Children grab a plush puppy's tail. Something inside it has to hold the plush upright while it wags, yet fold under a hand without a hard point to feel or break. Heights are above the tail's pivot.

- It mounts on a rocking staff, 4.4 mm thick and 9 mm wide, whose tip is at 19 mm. Each narrow edge has a barb standing out 0.5 mm at 15 mm and fading to nothing at 18 mm.
- The staff rocks 21° each way across its width. A fixed roof lies at 8.5 mm and mustn't be touched.
- The plush around it is closed at 86 mm, about 32 × 28 mm inside, and padded with loose fibre.
- It is pushed on by hand, without tools or glue, and wags three times a second.
- 100,000 a year, dry rooms.

Holding up and folding are both met by a soft hollow finger, injection moulded in TPE.

The lower end is a close socket for the staff, with recesses for the barbs. It stretches over them and snaps home. The same softness lets the moulding strip off the barb shapes on its core, so the tool needs no slides there.

The socket's mouth is at 12 mm. At 21° its lower corner, 6.5 mm out, drops to 12 cos 21° − 6.5 sin 21° = 8.9 mm and clears the roof by 0.4 mm.

Above the staff the finger is hollow up to 47 mm and closed over the last 3 mm. The wall is 1.8 to 1.9 mm round the socket, thinning to 1.4 mm at the barb recesses. Above the staff it is 1.9 to 2.2 mm on the broad sides and 2.1 to 2.8 mm on the narrow edges, thinnest toward the tip. The finger tapers from 8 × 12.6 mm to 5.4 × 6 mm at 50 mm, so it is stiffest at the root and folds easily above. The rest of the tail is left to the fibre.

CAD program (CadQuery, mm):

```python
"""Tail core. A soft hollow finger that snaps over the staff's barbs. Its origin is the tail's pivot."""

import cadquery as cq

STAFF_T = 4.4
STAFF_W = 9
STAFF_L = 19
CORE_SPAN, CORE_WALL, CORE_TIP = (12, 50), 1.8, (5.4, 6)  # from the pivot: the soft core, which folds under a hand
BARB, BARB_AT = 0.5, 15  # on each edge of the staff


def oblong(length, width, radius):
    return cq.Sketch().rect(length, width).vertices().fillet(radius)


def barbs(grow=0.0):
    """Along the tail, and across it."""
    edge = STAFF_W / 2 + grow
    return [(BARB_AT - grow, -edge - BARB), (BARB_AT + 3, -edge), (BARB_AT + 3, edge), (BARB_AT - grow, edge + BARB)]


def taper(*rows):
    """Through rounded oblongs: height, sizes in x and y, corner radius."""
    sections = [oblong(x, y, r).moved(cq.Location(cq.Vector(0, 0, z))) for z, x, y, r in rows]
    return cq.Workplane("XY").placeSketch(*sections).loft(ruled=True)


def tail_core_body():
    (low, high), x, y = CORE_SPAN, STAFF_T + 2 * CORE_WALL, STAFF_W + 2 * CORE_WALL
    return taper((low, x + 0.4, y + 0.4, 2), (STAFF_L + 2, x, y, 2), (high, *CORE_TIP, 2))


(low, high), tip = CORE_SPAN, [size - 2 * CORE_WALL for size in CORE_TIP]
barb_slot = (
    cq.Workplane("YZ")
    .polyline([(y, up) for up, y in barbs(0.05)])
    .close()
    .extrude(STAFF_T / 2, both=True)
)

result = (
    tail_core_body()
    .cut(taper((low, STAFF_T + 0.15, STAFF_W + 0.15, 0.1), (STAFF_L, STAFF_T, STAFF_W, 0.1)))
    .cut(taper((STAFF_L, STAFF_T - 0.6, STAFF_W - 1.6, 0.6), (high - 3, *tip, 0.6)))
    .cut(barb_slot)
)
```
